On the lid of a centrifuge sits the part that the lock's hook catches, 20,000 a year. It is fixed on top of a flat pad in the lid by M3 screws 9.5 and 16 mm to one side of the catching plane, the pad's edge being 3 mm from that plane; measured down from the pad's face, the hook, 2 mm thick, passes square through the plane with its nose from 11.2 to 18.7 mm, and a switch lever must be pressed at 22.5 mm. As the lid shuts, the part enters a slot of 13 x 5 mm, longer across the hook's thickness, and pushes the sloping nose aside with its lower end, and a pull on the locked lid loads it with 45 N.

The hook needs an eye in an upright strap, and the screws need a flat foot, so the striker is one strip bent square. It is pierced, blanked and bent from 2 mm stainless 304, which stands the rubbing of the hook without a coating to wear off.

The strip is 10 mm wide and leaves 1.5 mm on every side in the slot. The eye is 5 x 9 mm: 1.5 mm of room on each side of the hook, 0.7 mm above its nose and 0.8 mm of play beneath it. The bar below the eye is 3 mm high and ends at 22.5 mm, where it presses the switch. Under 45 N, over a span of 5 mm, it sees 56 N mm / 3 mm³ = 19 MPa.

The foot lies on top of the pad, so a pull on the lid presses it down on the pad's edge, 3 mm from the strap's middle, and the nearer screw holds only 45 x 3 / 6.5 = 21 N. The screw holes are 3.4 mm and lie clear of the bend.

The part in CadQuery (millimetres):

```python
"""Striker. The origin is the outer corner of the bend; the leg hangs down, the foot runs along y."""

import cadquery as cq

HOOK_Z = 53.3
HOOK_PLAY = 0.8
STRIKER_T, STRIKER_W, STRIKER_TIP, EYE, PAD_Z, STRIKER_SCREWS, STRIKER_FOOT = 2, 10, 49.5, (5, 9), 72, (9.5, 16), 20


def angle_section(t, a, b):
    """A sheet of thickness t bent square with inner radius t; its legs run a along y and b down from the outer corner."""
    return (
        cq.Workplane("YZ")
        .polyline([(0, 0), (a, 0), (a, -t), (t, -t), (t, -b), (0, -b)])
        .close()
        .extrude(STRIKER_W / 2, both=True)
        .edges(cq.selectors.NearestToPointSelector((0, t, -t)))
        .fillet(t)
        .edges(cq.selectors.NearestToPointSelector((0, 0, 0)))
        .fillet(2 * t)
    )


leg, foot = PAD_Z + STRIKER_T - STRIKER_TIP, STRIKER_FOOT + STRIKER_T / 2

# rounded corners at the tip and at the foot's end
striker = (
    angle_section(STRIKER_T, foot, leg)
    .faces("<Z").edges("|Y").fillet(1)
    .faces(">Y").edges("|Z").fillet(1)
)

# eye in the leg
eye = (
    cq.Workplane("XZ", origin=(0, 0, HOOK_Z - HOOK_PLAY - STRIKER_TIP + EYE[1] / 2 - leg))
    .placeSketch(cq.Sketch().rect(*EYE).vertices().fillet(1))
    .extrude(-STRIKER_T)
)

# screw holes in the foot
screws = (
    cq.Workplane("XY")
    .pushPoints([(0, foot - STRIKER_FOOT + y) for y in STRIKER_SCREWS])
    .circle(1.7)
    .extrude(-STRIKER_T)
)

result = striker.cut(eye).cut(screws)
```
